A crank on the robot's waist moves the forearm through one connecting rod, and you have that rod. Its pins are parallel and 800 mm apart. The force along it reaches 36 kN, push and pull, as the arm swings back and forth.

Each end takes a sealed spherical roller bearing, 30 × 62 × 25 mm, centred on the rod's middle plane. At the crank end, the crank's face lies 20.3 mm to one side of that plane, with a 2 mm thrust washer, 52 × 78 mm, on it; the washer must keep the rod from rolling about its length. On the other side a cap closes the bearing, with a spigot 11.2 mm long and four M5 screws on a 76 mm circle. The far end works between two cheeks 44 mm apart, and a 62 mm circlip holds its bearing. We need 150 a year, for dusty halls.

With a spherical bearing at each end, the rod sees only push and pull, so buckling sizes it. A solid shank 28 mm deep and 32 mm wide buckles at about 145 kN over 800 mm, four times the load. Ductile iron, sand-cast flat in one piece, avoids welds in a part whose load reverses at every cycle.

The eyes are 90 mm across and flow into the shank within 112 mm of the pins' axes. A core opens each one. Both seats are then bored in one holding, which keeps them parallel, each with a shoulder behind the bearing.

The crank eye runs from 18 mm on the washer's side, which leaves 0.3 mm of play, to 23.7 mm on the other, where the cap's spigot meets the bearing. The far eye is 36 mm wide, 4 mm clear of each cheek, and has a circlip groove in place of a cap. Pairs of 6.6 mm holes near the eyes hold the casting for milling.

CAD program (CadQuery, mm):

```python
"""Drive rod."""

import math
import cadquery as cq

DRAFT = 1.2
MAIN_ARM = 800
EAR_R = 45
RECESS = 62
EYE_BEARING = 23.8
EYE_SHOULDER = 54
COVER_CIRCLE = 76
PIN_COLLAR = 7
EYE_GAP = 4
EYE_WIDTH = 38
CAP_SPIGOT = EYE_GAP + EYE_WIDTH - PIN_COLLAR - EYE_BEARING
DRIVE_BEARING, DRIVE_EYE_HALF, DRIVE_BAR = 25, 18, (28, 32)  # sealed spherical roller bearings, C0 60 kN; depth and width of the shank
CIRCLIP_GROOVE = (65, 2.15)
DRIVE_CAP = DRIVE_BEARING / 2 + CAP_SPIGOT
EYES = ((0, DRIVE_CAP), (MAIN_ARM, DRIVE_EYE_HALF))

depth, width = DRIVE_BAR

# Shank, drawn from the sand both ways from the parting plane
bar = (
    cq.Workplane("XZ")
    .rect(MAIN_ARM, depth, centered=(False, True))
    .extrude(width / 2, taper=DRAFT)
    .faces("<Y").edges("|X").fillet(3)
)

# Necks: a taut belt round a large circle at the eye and a small one in the shank
neck, r_eye, r_bar = 130, EAR_R - 8, depth / 2 - 4
cos_a = (r_eye - r_bar) / neck
sin_a = math.sqrt(1 - cos_a**2)
neck_half = (
    cq.Workplane("XZ")
    .moveTo(r_eye * cos_a, r_eye * sin_a)
    .threePointArc((-r_eye, 0), (r_eye * cos_a, -r_eye * sin_a))
    .lineTo(neck + r_bar * cos_a, -r_bar * sin_a)
    .threePointArc((neck + r_bar, 0), (neck + r_bar * cos_a, r_bar * sin_a))
    .close()
    .extrude(width / 2, taper=DRAFT)
    .faces("<Y").edges().fillet(3)
)
half = bar.union(neck_half).union(neck_half.mirror("YZ", (MAIN_ARM / 2, 0, 0)))
part = half.union(half.mirror("XZ"))

# Ears, up to their finished faces
for x, far in EYES:
    part = part.union(cq.Workplane("XZ", origin=(x, 0, 0)).circle(EAR_R).extrude(DRIVE_EYE_HALF, taper=DRAFT))
    part = part.union(cq.Workplane("ZX", origin=(x, 0, 0)).circle(EAR_R).extrude(far, taper=DRAFT))

# Tooling holes
part = part.cut(
    cq.Workplane("XZ")
    .pushPoints([(x, 0) for along in (56, 70) for x in (along, MAIN_ARM - along)])
    .circle(6.6 / 2)
    .extrude(width, both=True)
)

# Bearing seats and shoulders
seat_r, shoulder_r, lead = (RECESS - 0.02) / 2, (EYE_SHOULDER + 2) / 2, 0.8
for x, far in EYES:
    part = part.cut(
        cq.Workplane("XY", origin=(x, 0, 0))
        .polyline([
            (0, far),
            (seat_r + lead, far),
            (seat_r, far - lead),
            (seat_r, -DRIVE_BEARING / 2),
            (shoulder_r, -DRIVE_BEARING / 2),
            (shoulder_r, -DRIVE_EYE_HALF),
            (0, -DRIVE_EYE_HALF),
        ])
        .close()
        .revolve(360, (0, 0, 0), (0, 1, 0))
    )

# Cap screws: M5, 10 deep, with the tap drill's point below the thread
thread_r, core_r, thread_depth, drill_depth = 5 / 2, 4.2 / 2, 10, 11.6
tapped = (
    cq.Workplane("XZ")
    .polyline([
        (0, 0),
        (thread_r, 0),
        (thread_r, -thread_depth),
        (core_r, -thread_depth),
        (core_r, -drill_depth),
        (0, -drill_depth - core_r * math.tan(math.radians(20))),
    ])
    .close()
    .revolve(360, (0, 0, 0), (0, 1, 0))
    .val()
)
part = part.cut(
    cq.Workplane("ZX", origin=(0, DRIVE_CAP, 0))
    .polarArray(COVER_CIRCLE / 2, 45, 360, 4)
    .eachpoint(lambda loc: tapped.moved(loc), True)
)

# Circlip groove
part = part.cut(
    cq.Workplane("ZX", origin=(MAIN_ARM, DRIVE_BEARING / 2, 0))
    .circle(CIRCLIP_GROOVE[0] / 2)
    .extrude(CIRCLIP_GROOVE[1])
)

result = part
```
